- Leads nitrogen from a bottle's valve above an arm's square tube to a gas block below it.
- Datum: x along the arm from the bottom of the valve's socket; y and z from the arm's axis.
- Start: a compression union for 6 mm tube at (0, 0, 61), facing forward, 12 mm deep.
- End: a weld socket for 6 mm tube in a stainless block, its bottom at (41, -42, -61), also facing forward.
- In the way: the arm's tube, 55 mm square; another 6 mm line that crosses the same side at x = 66, slanting from (66, -61, 0) to (66, -24, -61), where it turns back into the block; a cable post on top from x = 109.
- 200 bar at most. The flow is throttled behind the line by an 0.8 mm hole, and the line itself should add next to nothing.
- Yearly number: 1.

Both sockets face forward, so the line runs ahead, round the arm and back. It is one stainless tube, 6 x 1 mm, which suits the union and welds to the block. The 4 mm bore has 25 times the area of the throttle, so it hardly slows the gas. At 200 bar the wall sees 20 × (3² + 2²) / (3² - 2²) = 52 MPa.

Three right-angle bends of 12 mm radius do the whole route: forward to x = 82, sideways to y = -42, down past the tube, and back into the block. At x = 82 the line clears the other one by 10 mm and stays 24 mm short of the cable post. On its way back to the block it passes the other one's slant with 9.4 mm to spare. At y = -42 it passes 11.5 mm from the arm's tube.

With one radius throughout, one bending tool is enough. The shortest straight between bends is 18 mm. The developed length is about 272 mm.

The model, in CadQuery:

```python
"""Top line. Here x counts from the axis of the arm's elbow: the bottom of the valve's socket, the brief's x = 0, is at x = 1228. y and z are the brief's."""

import cadquery as cq

BOTTLE_R = 61
BARREL_X = 1025
BARREL_L = 112
DOME_L = 40
VALVE_L = 63
LINE, LINE_BORE, LINE_BEND, SOCKET = 6, 4, 12, 5  # tube 6 x 1; weld sockets in the manifold
UNION = 12
MANIFOLD_X = 1254
MANIFOLD_L = 20
TOP_PORT = -42
TOP_LINE_X = 1310
VALVE_X = BARREL_X + BARREL_L + DOME_L
OUTLET_X, PORT_X = VALVE_X + VALVE_L - UNION, MANIFOLD_X + MANIFOLD_L - SOCKET
TOP_LINE = [(OUTLET_X, 0, BOTTLE_R), (TOP_LINE_X, 0, BOTTLE_R), (TOP_LINE_X, TOP_PORT, BOTTLE_R), (TOP_LINE_X, TOP_PORT, -BOTTLE_R), (PORT_X, TOP_PORT, -BOTTLE_R)]
corners = TOP_LINE

path = cq.Wire.makePolygon([cq.Vector(*p) for p in corners]).fillet(LINE_BEND)
line = (
    cq.Workplane("YZ", origin=corners[0])
    .circle(LINE / 2)
    .circle(LINE_BORE / 2)
    .sweep(path)
)

result = line
```
